Slung between a patrol robot's axles, this open tub is its belly. Datum is the underside, at the middle. Two steel cross members face each other 290 mm apart, with M6 bolts 232 mm up, at ±50 and ±180 mm across the robot. Inside go a 13.5 kg battery and four motor drivers, which shed heat through their backs, centred 124 mm up at ±185 mm. Two plates close the flanks, screwed at ±266 mm. Below, bumper arms bolt on at ±126 mm lengthwise and ±45 across, and bring in bumps of 1,000 N. The floor also needs an air inlet of 176 × 84 mm and an outlet for a siren. Road spray hits it from below. Fifty a year.

All its neighbours meet flat faces, so one sheet does it: 3 mm 5052, laser-cut with its holes and bent four times. 5052 takes the 4 mm bend radius without cracking, resists salt and carries the drivers' heat away. A powder coat covers it.

The end walls stand 290 mm apart outside, to sit between the cross members, and rise 242 mm, past the bolts. They are 564 mm wide, so drivers and flank plates both find room. The sides have only 26 mm lips, which stiffen the floor and leave the flanks open for getting at battery and drivers. The lips stop short of the end walls, so the bends don't meet.

The holes for the cross members' bolts are 7.5 mm, since a welded frame scatters. The siren speaks through seven slots, 4 mm wide. Clinch nuts give threads where 3 mm of sheet would be too thin.

CAD program (CadQuery, mm):

```python
"""Tub. Carries the battery, and spreads the drivers' heat."""

import cadquery as cq

CLEAR = {4: 4.5, 5: 5.5, 6: 6.6}
WELD_CLEAR = {5: 6.6, 6: 7.5}  # under a washer, where the hole must meet a welded frame
EDGE_BREAK = 0.3  # on the lower edges of the siren's slots
BUSH_GRIP = 0.9


def corners(x, y):
    return [(-x, -y), (-x, y), (x, -y), (x, y)]


SKIRT_Z = 132
FENDER_CLEAT_Y = 273
FENDER_SCREW_X = 120
BUMPER_T = 6
RAIL_Z = 383
CROSS = (50, 30, 2, 3)
CROSS_X = 160
TUB_BOLTS_Y = (-180, -50, 50, 180)
CROSS_Z = RAIL_Z - CROSS[0] / 2
ARM_Y = 45
ARM_TUB_X = 126
ARM_CABLE_X = 100
ARM_CABLE_Y = 7.5
ARM_TOP = SKIRT_Z - BUMPER_T
GROMMET = (3, 8, 10.5, BUSH_GRIP)
TUB_T, TUB_HALF, TUB_TOP, TUB_WALL_HALF, TUB_EDGE_H = 3, 291.5, 368, 282, 26
TUB_X = CROSS_X - CROSS[1] / 2
CLAMP_ROD_X = 100
RUNNER_X = 60
RUNNER_SCREWS_Y = (-200, -90, 110)
SIDE_SCREW_Y = 266
SIDE_SCREWS_Z = (200, 278, 356)
FAN_AT = (-40, 198)
FILTER, FILTER_R = (176, 84, 15), 5  # the mat, and the floor's opening for it
FILTER_SCREWS = corners(60, 49)
CLINCH = {4: (7.9, 2, 5.4, 0.9), 6: (11, 4, 8.7, 0.9)}
DRIVER_Y = 185
DRIVER_Z = 250
DRIVER_FEET = corners(46, 40)
MICROPHONE_AT, MICROPHONE_HOLE = (108, 78), 12.3
GRILLE_SLOT, GRILLE_PITCH = 4, 8
SIREN_SLOTS, SIREN_SLOT_L = 7, 56
UNITS = {  # bought boxes: length, width, height; tapped M4 feet; plugs on top
    "Siren": ((76, 76, 24), corners(33, 33), [(-8, 28)]),
}
TUB_UNITS = {"Siren": (92, 198)}


def feet_of(units):
    return [(x + u, y + v) for name, (x, y) in units.items() for u, v in UNITS[name][1]]


def channel(plane, half, high, thick, radius, length_half):
    """A bent channel that stands on z = 0, given by its outside and its inner bend radius."""
    bend = radius + thick
    inner = half - thick
    return (
        cq.Workplane(plane)
        .moveTo(-half, high)
        .lineTo(-half, bend)
        .tangentArcPoint((-half + bend, 0), relative=False)
        .lineTo(half - bend, 0)
        .tangentArcPoint((half, bend), relative=False)
        .lineTo(half, high)
        .lineTo(inner, high)
        .lineTo(inner, bend)
        .tangentArcPoint((half - bend, thick), relative=False)
        .lineTo(-half + bend, thick)
        .tangentArcPoint((-inner, bend), relative=False)
        .lineTo(-inner, high)
        .close()
        .extrude(length_half, both=True)
    )


TUB_R = TUB_T + 1
TUB_EDGE_HALF = TUB_X - 2 * TUB_T - TUB_R - 2
TUB_WALL_HOLES = [
    ([(y, CROSS_Z - ARM_TOP) for y in TUB_BOLTS_Y], WELD_CLEAR[6]),
    ([(s * DRIVER_Y + y, DRIVER_Z - ARM_TOP + z) for s in (-1, 1) for y, z in DRIVER_FEET], CLINCH[4][2]),
    ([(s * SIDE_SCREW_Y, z - ARM_TOP) for s in (-1, 1) for z in SIDE_SCREWS_Z], CLINCH[6][2]),
]
RUNNER_SCREWS = [(s * RUNNER_X, y) for s in (-1, 1) for y in RUNNER_SCREWS_Y]
GRILLE_SCREWS = [(FAN_AT[0] + x, FAN_AT[1] + y) for x, y in FILTER_SCREWS]
FENDER_SCREWS = corners(FENDER_SCREW_X, FENDER_CLEAT_Y)

# Holes for screws, clinch nuts, leads and the microphone
TUB_FLOOR_HOLES = [
    (corners(ARM_TUB_X, ARM_Y), CLEAR[6]),
    ([(-CLAMP_ROD_X, 0), (CLAMP_ROD_X, 0)], CLINCH[6][2]),
    (GRILLE_SCREWS + FENDER_SCREWS, CLINCH[4][2]),
    (feet_of(TUB_UNITS), CLEAR[4]),
    (RUNNER_SCREWS, CLEAR[5]),
    ([MICROPHONE_AT], MICROPHONE_HOLE),
    (corners(ARM_CABLE_X, ARM_Y - ARM_CABLE_Y), GROMMET[2] + 1.5),
]

tub = channel("XZ", TUB_X, TUB_TOP - ARM_TOP, TUB_T, TUB_R, TUB_WALL_HALF).union(
    channel("YZ", TUB_HALF, TUB_EDGE_H, TUB_T, TUB_R, TUB_EDGE_HALF)
)

for points, d in TUB_FLOOR_HOLES:
    tub = tub.cut(cq.Workplane("XY").pushPoints(points).circle(d / 2).extrude(TUB_T))

# The filter's opening
tub = tub.cut(
    cq.Workplane("XY", origin=(*FAN_AT, 0))
    .rect(*FILTER[:2])
    .extrude(TUB_T)
    .edges("|Z")
    .fillet(FILTER_R)
)

# The grille under the siren
siren_x, siren_y = TUB_UNITS["Siren"]
tub = tub.cut(
    cq.Workplane("XY", origin=(siren_x, siren_y, 0))
    .rarray(GRILLE_PITCH, 1, SIREN_SLOTS, 1)
    .slot2D(SIREN_SLOT_L, GRILLE_SLOT, 90)
    .extrude(TUB_T)
)
grille_x = ((SIREN_SLOTS - 1) * GRILLE_PITCH + GRILLE_SLOT) / 2 + 1
grille_y = SIREN_SLOT_L / 2 + 1
tub = tub.edges(
    cq.selectors.BoxSelector(
        (siren_x - grille_x, siren_y - grille_y, -0.1),
        (siren_x + grille_x, siren_y + grille_y, 0.1),
    )
).chamfer(EDGE_BREAK)

for points, d in TUB_WALL_HOLES:
    tub = tub.cut(
        cq.Workplane("YZ", origin=(-TUB_X, 0, 0)).pushPoints(points).circle(d / 2).extrude(2 * TUB_X)
    )

result = tub
```
